A rod is wanted between a crank pin and a small lever that tilts a toy walker's foot.

The crank pin is 3.2 mm across and closed by cheeks at both ends, with 4.0 mm between them. Taking its centre as the origin and z = 0 midway between the cheeks, the lever's pivot is at x = 34.1 mm. That pivot is 5.4 mm across, with a flat face on each side at z = ±1.45 mm.

The working load is 3 N, push and pull. A jam may raise it, and at a pull of about 10 N the rod should leave the crank undamaged, so that a child can put it back. Both joints turn slowly and without grease. Each toy uses two, or 100,000 a year.

Since the cheeks shut off the pin's ends, the rod snaps on sideways. Its jaws face away from the lever, so push goes into the back of the seat and only a pull can free it. The mouth is 2.4 mm for a 3.2 mm pin, and a slit lets the jaws spring. The 10 N release is an estimate to be tested.

I mould the rod in ABS. The clip is 3.6 mm thick, which leaves 0.2 mm to each cheek, and it tapers into the bar by 24 mm from the pin. The bar is straight and oval, 3.8 by 2.5 mm. It would buckle at π² × 2,300 × 2.9 / 34² = 57 N, well above any working push.

At the lever a plain 5.6 mm bore runs through an eye 2.6 mm thick, with 0.15 mm free on each side. The gate sits on this eye, away from the springing jaws.

CAD program (build123d, mm):

```python
"""Lever rod."""

from math import atan2, cos, degrees, radians, sin, tan
from build123d import *

DRAFT = 0.6
EDGE = 0.4  # rounding of eyes and bosses
RUN = 0.2  # play of a moulded pivot
LEAD, SHORT_LEAD = 0.3, 0.2  # lead-in chamfers; the short one in thin eyes
TIE_SPREAD = 50
CRANK_RISE = 5.5
THROW, LEVER_THROW = 3, 5  # for the step, and for the lean
CRANK_PIN_D = 3.2
THIGH = 27.5  # the walker's hip to its knee; the rod's length follows from the leg
HORN, HORN_ANGLE = 29, 92  # length and direction from the hip to the leg's top pin
LEVER = 23
LINK = 2.6  # thickness of an eye
SMALL_EYE_D = 8.2
CLIP_D, CLIP_THICK, CLIP_SLIT, CLIP_BARB = 7.8, 3.6, (8.5, 1.6), 0.4
CLIP_ROOT = 10
LEVER_CLIP_END = 24
PIVOT_D = 5.4


def polar(length, angle):
    return Vector(length * cos(radians(angle)), length * sin(radians(angle)))


def heading(a, b):
    return degrees(atan2(b.Y - a.Y, b.X - a.X))


def root(f, low, high):
    """Where f changes its sign between low and high."""
    for _ in range(50):
        middle = (low + high) / 2
        low, high = (middle, high) if f(middle) * f(low) > 0 else (low, middle)
    return low


O = Vector(0, 0)
HIP = Vector(TIE_SPREAD / 2, 0)
CRANK = Vector(0, CRANK_RISE)
TOP = polar(HORN, HORN_ANGLE)
CRANK_ANGLE = heading(CRANK, HIP + TOP) - 90
MAIN_THROW = polar(THROW, CRANK_ANGLE)
SWING = root(lambda a: (HIP + polar(THIGH, a - 90) - CRANK - MAIN_THROW).length - (HIP + polar(THIGH, -a - 90) - CRANK + MAIN_THROW).length, 0, 30)
KNEES = (HIP + polar(THIGH, SWING - 90), HIP + polar(THIGH, -SWING - 90))
LEVER_ENDS = [knee - Vector(LEVER, 0) for knee in KNEES]
LEVER_ANGLE = root(lambda a: (LEVER_ENDS[0] - CRANK - polar(LEVER_THROW, a)).length - (LEVER_ENDS[1] - CRANK + polar(LEVER_THROW, a)).length, 120, 240)
LEVER_PINS = (CRANK + polar(LEVER_THROW, LEVER_ANGLE), CRANK - polar(LEVER_THROW, LEVER_ANGLE))
LEVER_ROD = (LEVER_ENDS[0] - LEVER_PINS[0]).length


def post(at, d, z0, z1, draft=0.0, mode=Mode.ADD):
    """A round boss or hole of diameter d at z0 that narrows by the draft on its way to z1."""
    plane = Plane((at.X, at.Y, z0), x_dir=(1, 0, 0), z_dir=(0, 0, z1 - z0))
    height = abs(z1 - z0)
    with Locations(plane):
        if draft:
            Cone(d / 2, d / 2 - height * tan(radians(draft)), height, align=(Align.CENTER, Align.CENTER, Align.MIN), mode=mode)
        else:
            Cylinder(d / 2, height, align=(Align.CENTER, Align.CENTER, Align.MIN), mode=mode)


def bore(at, d, z0, z1, drafted=False):
    """A hole of diameter d at z0; a drafted one widens toward z1."""
    post(at, d, z0, z1, -DRAFT * drafted, Mode.SUBTRACT)


def mouth(at, d, z, way, size=LEAD):
    """The lead-in of a hole whose mouth is at z, and which runs in along way (1 or -1)."""
    post(at, d + 2 * size, z, z + way * size, 45, Mode.SUBTRACT)


def eye(at, d, z0, z1, both=True, draft=0.0):
    """A disc whose edge is rounded at z1, or on both faces."""
    with BuildPart() as disc:
        post(at, d, z0, z1, draft)
        fillet([e for e in disc.edges().filter_by(GeomType.CIRCLE) if both or abs(e.center().Z - z1) < 1e-6], EDGE)
    add(disc.part)


def bar(a, b, wide, thick):
    """A bar of oval section from a to b."""
    with BuildSketch(Plane(a, x_dir=(b - a).cross(Vector(0, 0, 1)), z_dir=b - a)) as section:
        Circle(wide / 2) if wide == thick else Ellipse(wide / 2, thick / 2)
    extrude(section.sketch, (b - a).length)


def jaw_gap(at, d, angle, reach, barb, slit):
    """The gap of a fork that snaps over a round of diameter d: seat, throat, lead-in, and a slit that lets the jaws spring."""
    throat = d / 2 - barb
    with BuildSketch() as gap:
        with Locations(Pos(at) * Rot(0, 0, angle)):
            Circle((d + RUN) / 2)
            Polygon((0, -throat), (0.5 * d, -throat), (reach + 1, -d / 2 - 0.6), (reach + 1, d / 2 + 0.6), (0.5 * d, throat), (0, throat), align=None)
            with Locations((-slit[0] / 2, 0)):
                SlotCenterToCenter(*slit)
    return gap.sketch


def crank_clip(side, end, angle=0.0):
    """The end of a rod that snaps over a crank pin, open toward -X. It is thicker than the rod, toward side (1, -1, or 0 for both)."""
    r, middle = CLIP_D / 2, side * (CLIP_THICK - LINK) / 2
    low, high = middle - CLIP_THICK / 2, middle + CLIP_THICK / 2
    with BuildPart() as clip:
        with BuildSketch() as jaws:
            Circle(r)
            Polygon((0, -r), (CLIP_ROOT, -r), (end, -1.3), (end, 1.3), (CLIP_ROOT, r), (0, r), align=None)
            fillet([v for v in jaws.vertices() if abs(v.X - CLIP_ROOT) < 1e-6], CLIP_D)
            add(jaw_gap(O, CRANK_PIN_D, 180, r, CLIP_BARB, CLIP_SLIT), mode=Mode.SUBTRACT)
        extrude(amount=CLIP_THICK, both=True)
        with BuildSketch(Plane.XZ):
            Polygon((-CLIP_D, low), (CLIP_ROOT, low), (end, -0.7), (end, 0.7), (CLIP_ROOT, high), (-CLIP_D, high), align=None)
        extrude(amount=CLIP_D, both=True, mode=Mode.INTERSECT)
    add(clip.part, rotation=(0, 0, angle))


end = Vector(LEVER_ROD, 0)
with BuildPart() as rod:
    bar(Vector(CLIP_ROOT, 0), end, 3.8, LINK - 0.1)
    crank_clip(0, LEVER_CLIP_END)
    eye(end, SMALL_EYE_D, -LINK / 2, LINK / 2)
    bore(end, PIVOT_D + RUN, -LINK / 2, LINK / 2)
    for way in (-1, 1):
        mouth(end, PIVOT_D + RUN, way * LINK / 2, -way, SHORT_LEAD)

result = rod.part
```
